At the tip of a robot's forearm a lifting shaft and two guide rods rise out of the deck, and this cover must keep hands and dust away from them (IP40); 100 a year are needed. With the shaft's axis and the deck as datum and x forward, a fixed housing fills x -67 to 44, y ±60, up to 30 mm, and above it the moving parts need x -60 to 22, y ±53, up to 504 mm. Both narrow toward the front: the housing from ±60 at x -44 to ±52 at x 24 and ±24 at x 44, the moving parts from ±53 at the rods, x -52, to a circle of 22 mm radius about the shaft. The deck is 140 mm wide and ends 61 mm in front of the axis, guards overhead allow 660 mm, and the cover swings with the arm and must lift off for service.

A tall hood, closed at the top and open below, can be moulded in one piece and drawn straight off its core. At 564 mm deep and 137 mm wide it is too deep a draw for vacuum forming, and 100 a year pay for a mould sooner than for printing.

PC-ABS with 3.2 mm walls keeps it light at the arm's tip. The side panels lean in by 14 mm per metre, 0.8°, which serves as draft. The rear of each panel is set back up to 2.3 mm behind a crease, about as deep as that draft allows: the set-back part leans in by only 0.5°, the usual least for moulding. Blended edges join the facets.

At the foot a wider rim, with 2.6 mm walls, clears the housing. Two M3 screws stand in notches in the rim's sides, and two more hold a 4 mm thick tab at the rear. All four go in from above. The holes are 1 mm longer than wide, to allow for shrinkage.

The model, in FreeCAD:

```python
"""Tower."""

import math
import FreeCAD as App
import Part
from FreeCAD import Vector

CLEAR = {3: 3.4}
TOWER_WALL = 3.2
RIM_WALL = 2.6
BOSS_D = 7
TAB_T = 4
RIM_W, RIM_H, RIM_SCREW_Y, NOTCH_W, NOTCH_Z = 137, 16, 64.3, 11, 10
TOWER_RIDGE = [(-116, -20), (-85, 577, 28), (-18, 549, 200), (37, 508, 55), (51, -20)]
TOWER_PANEL = [(-101, -20), (-74, 549, 14), (-28, 528, 100), (10, 482, 90), (33, -20)]
TOWER_WIDTHS, TOWER_BLENDS, TOWER_RIM = ((40, 0.06, 0.02), (62.4, 0.06, 0.014)), (18, 12), [(45, 40, 8), (31, RIM_W / 2, 12), (-108, RIM_W / 2, 10), (-120, 45, 10)]
TOWER_PLINTH, TOWER_CREASE = 48, [(-64, 64, 45), (-54, 540)]
TOWER_RECESS = 2.6  # reckoned at deck level, and fading to nothing at the crease's top; about as deep as the draft allows
TOWER_HEEL = [(-78, 63, 8), (-107, 67, 9), (-119, 44.5, 9)]
TOWER_SCREW_X, TOWER_TAB = 20, (-124, 22)


def corners(a, b):
    return [(a, b), (-a, b), (-a, -b), (a, -b)]


def about_x(half):
    """A closed outline from its half on the side of positive y."""
    return half + [(p[0], -p[1], *p[2:]) for p in half[::-1]]


def inset(points, d):
    """The corners of a clockwise outline, moved inward by d."""
    out = []
    for before, p, after in zip(points[-1:] + points[:-1], points, points[1:] + points[:1]):
        m, n = (Vector(b[1] - a[1], a[0] - b[0], 0).normalize() for a, b in ((before, p), (p, after)))
        move = (m + n) * (d / (1 + m.dot(n)))
        out.append((p[0] + move.x, p[1] + move.y, p[2] - d if len(p) > 2 else 0))
    return out


def outline(points, place):
    """A wire through (u, v) or (u, v, radius) corners, on the plane of a placement."""
    spots = [Vector(p[0], p[1], 0) for p in points]
    bends = []
    for i, p in enumerate(points):
        corner = spots[i]
        radius = p[2] if len(p) > 2 else 0
        if not radius:
            bends.append([corner])
            continue
        back = (spots[i - 1] - corner).normalize()
        ahead = (spots[(i + 1) % len(spots)] - corner).normalize()
        half = back.getAngle(ahead) / 2
        reach = radius / math.tan(half)
        middle = (back + ahead).normalize() * (radius / math.sin(half) - radius)
        bends.append([corner + back * reach, corner + middle, corner + ahead * reach])
    bends = [[place.multVec(p) for p in bend] for bend in bends]
    edges = []
    for bend, following in zip(bends, bends[1:] + bends[:1]):
        if len(bend) == 3:
            edges.append(Part.Arc(*bend).toShape())
        edges.append(Part.LineSegment(bend[-1], following[0]).toShape())
    return Part.Wire(edges)


def oblong(length, width, radius, x=0, y=0):
    return [(x + u, y + v, radius) for u, v in corners(length / 2, width / 2)]


def drafted(points, height, taper, z=0):
    """A prism on a counterclockwise outline, narrowing upward by the taper's angle."""
    top = inset(points[::-1], height * math.tan(math.radians(taper)))[::-1]
    low, high = (App.Placement(Vector(0, 0, h), App.Rotation()) for h in (z, z + height))
    return Part.makeLoft([outline(points, low), outline(top, high)], True, True)


TOWER_SCREWS = [(x, side * y) for x, y in ((TOWER_SCREW_X, RIM_SCREW_Y), TOWER_TAB) for side in (1, -1)]


def leaning(width, side):
    """A cover's side plane; its sketch coordinates are x and z."""
    half, along, up = width
    x_dir = Vector(1, -side * along, 0)
    z_dir = Vector(-side * along, -1, -side * up)
    return App.Placement(Vector(0, side * half, 0), App.Rotation(x_dir, z_dir.cross(x_dir), z_dir, "ZXY"))


def on_rims(edge, rims):
    middle = Part.Vertex(edge.valueAt((edge.FirstParameter + edge.LastParameter) / 2))
    return any(rim.distToShape(middle)[0] < 0.001 for rim in rims)


def cover_body(ridge, panel, widths, blends, wall=0):
    """A crest between two side panels, joined by blended facets; with a wall, the room inside."""
    ridge_w, panel_w = (widths[0][0] - 0.45 * wall, *widths[0][1:]), (widths[1][0] - wall, *widths[1][1:])
    ridge, panel = inset(ridge, wall), inset(panel, 0.45 * wall)
    sections = [
        outline(panel, leaning(panel_w, -1)),
        outline(ridge, leaning(ridge_w, -1)),
        outline(ridge, leaning(ridge_w, 1)),
        outline(panel, leaning(panel_w, 1)),
    ]
    body = Part.makeLoft(sections, True, True)
    for rims, radius in ((sections[1:3], blends[0]), (sections[::3], blends[1])):
        edges = [e for e in body.Edges if e.BoundBox.ZMax > 0 and on_rims(e, rims)]
        body = body.makeFillet(radius - wall, edges)
    return body.common(Part.makeBox(400, 400, 800, Vector(-200, -200, -1 if wall else 0)))


# spots, diameter and depth of the screws' clearance holes
TOWER_HOLES = [(TOWER_SCREWS[:2], CLEAR[3], NOTCH_Z), (TOWER_SCREWS[2:], CLEAR[3], TAB_T)]


def cover_rim(plan, height, edge, spots=(), wall=0):
    """A drafted rim with a notch for each screw's head; with a wall, the room under it, round the screws' bosses."""
    top = height - wall
    rim = drafted(inset(about_x(plan)[::-1], wall)[::-1], top, 1)
    rim = rim.makeFillet(edge if not wall else 1, [e for e in rim.Edges if e.CenterOfMass.z > top - 0.001])
    for x, y in spots:
        side = 1 if y > 0 else -1
        notch = oblong(NOTCH_W + 2 * wall, 2 * NOTCH_W + 3 * wall, 4 + wall, x, y + side * (NOTCH_W - 3.4))
        rim = rim.cut(drafted(notch, height, -1, NOTCH_Z - wall))
        if wall:
            rim = rim.cut(drafted(oblong(BOSS_D + 1, 2 * BOSS_D, 3, x, y + side * (BOSS_D / 2 + 0.6)), NOTCH_Z, -1))
    return rim


def cover_pins(*sets):
    """The covers' screw holes, a little long to allow for shrinkage."""
    pins = []
    for spots, d, depth in sets:
        r = d / 2
        for x, y in spots:
            a, b = Vector(x - 0.5, y - r, 0), Vector(x + 0.5, y - r, 0)
            c, e = Vector(x + 0.5, y + r, 0), Vector(x - 0.5, y + r, 0)
            slot = Part.Wire([
                Part.LineSegment(a, b).toShape(),
                Part.Arc(b, Vector(x + 0.5 + r, y, 0), c).toShape(),
                Part.LineSegment(c, e).toShape(),
                Part.Arc(e, Vector(x - 0.5 - r, y, 0), a).toShape(),
            ])
            pins.append(Part.Face(slot).extrude(Vector(0, 0, depth)))
    return pins


def tower_recess(side, wall):
    """The rear of each side panel is set back behind a J-shaped crease that fades toward the top."""
    half, along, up = TOWER_WIDTHS[1]
    (x0, z0, radius), (x1, z1) = TOWER_CREASE
    fade = TOWER_RECESS / z1
    sections = []
    for out, flare in ((0, 0), (2 * TOWER_RECESS, 9)):
        grow = flare - 4 + wall / 3
        points = [(-140, TOWER_PLINTH - 8 - grow), (x0 + grow, z0 - grow, radius + grow), (x1 + grow, z1), (-140, z1)]
        sections.append(outline(points, leaning((half - wall - TOWER_RECESS + out, along, up - fade), side)))
    return Part.makeLoft(sections, True, True)


def tower_solid(wall=0):
    """The tower's outside; with a wall, the room inside it. The origin is on the lifting shaft's axis, on the deck."""
    solid = cover_body(TOWER_RIDGE, TOWER_PANEL, TOWER_WIDTHS, TOWER_BLENDS, wall)
    for side in (1, -1):
        solid = solid.cut(tower_recess(side, wall))
    solid = solid.fuse(cover_rim(TOWER_RIM, RIM_H, 2, TOWER_SCREWS[:2], wall and RIM_WALL))
    solid = solid.fuse(cover_rim(TOWER_HEEL, TOWER_PLINTH + 2, 4, wall=wall))
    if not wall:
        solid = solid.fuse(drafted(oblong(24, 2 * TOWER_TAB[1] + 12, 5, TOWER_TAB[0] + 7), TAB_T, 1))
    return solid.removeSplitter()


skin, room = tower_solid(), tower_solid(TOWER_WALL)
part = skin.cut(room)
for pin in cover_pins(*TOWER_HOLES):
    part = part.cut(pin)

result = part
Part.show(result)
```
